- Closes the middle of a domed lid on a toy gyroscope, over a spinning pinion.
- Datum: the ledge in the lid on which it rests, which runs inward to radius 10.8 mm.
- Seat above the ledge: a bore of 23.0 mm (±0.1), with five small ribs that stand in to 22.6 mm. The dome's surface meets the bore 2.9 mm above the ledge.
- The pinion ends 2 mm below the ledge.
- Fitted once at the factory and never removed; its edge must give a fingernail no hold.
- While the wheel spins, an 8 mm rod must not enter.
- One per lid, 50,000 a year.

Once closed, this cover stays closed, so a press fit on crush ribs suits it. I mould it in ABS as a shallow cap with a skirt. The skirt is 22.9 mm across: it clears the bore by 0.05 mm all round and crushes each rib by 0.15 mm. Ribs forgive the 0.1 mm by which so wide a seat can vary, which a plain press fit would not. A 0.3 mm chamfer at the bottom starts the ribs.

The skirt stands on the ledge and rises 2.9 mm, so its edge is flush with the dome and gives a fingernail nothing to lift. From there the top domes up by another 0.7 mm. Skirt and top are both about 1.3 mm thick, to cool evenly, and the inside stays hollow above the pinion.

A slot of 6.5 × 3 mm goes through the middle. It is too narrow for the 8 mm rod.

The model, in build123d:

```python
"""Lid crown. Its z points up, out of the lid, and the ledge on which it rests is at z = 7."""

import functools
from build123d import *

WALL = 1.3
INSIDE_R = 0.6
PLAY = 0.1  # the unit of clearances
CRUSH = 0.3
LID_ARC = ((24.7, 4.2), (11.5, 9.9))
CROWN_TOP = 10.6
CROWN_SEAT = 7
COIN_SLOT = (6.5, 3)
FAR = 45  # long enough to cut right through


def outline(*points, plane=Plane.XZ, rounded=(), radius=INSIDE_R):
    """A face through the points; a pair of points is an arc through the first to the second."""
    with BuildSketch(plane) as face:
        with BuildLine():
            here = points[0]
            for step in (*points[1:], points[0]):
                if isinstance(step[0], tuple):
                    ThreePointArc(here, *step)
                    here = step[1]
                elif step != here:
                    Line(here, step)
                    here = step
        make_face()
        for corner in rounded:
            fillet(face.vertices().sort_by_distance((*corner, 0))[0], radius)
    return face.sketch


@functools.cache
def make_lid_crown():
    edge_r, edge_z = LID_ARC[1]
    edge_r -= PLAY / 2
    inner_r, rise = edge_r - WALL, CROWN_TOP - edge_z
    with BuildPart() as crown:
        top = ((edge_r / 2, CROWN_TOP - rise / 4), (0, CROWN_TOP))
        under = ((inner_r / 2, CROWN_TOP - WALL - rise / 5), (inner_r, edge_z - WALL + PLAY))
        revolve(outline((edge_r - CRUSH, CROWN_SEAT), (edge_r, CROWN_SEAT + CRUSH), (edge_r, edge_z), top, (0, CROWN_TOP - WALL), under, (inner_r, CROWN_SEAT)), Axis.Z)
        Box(*COIN_SLOT, FAR, mode=Mode.SUBTRACT)
    return crown.part


result = make_lid_crown()
```
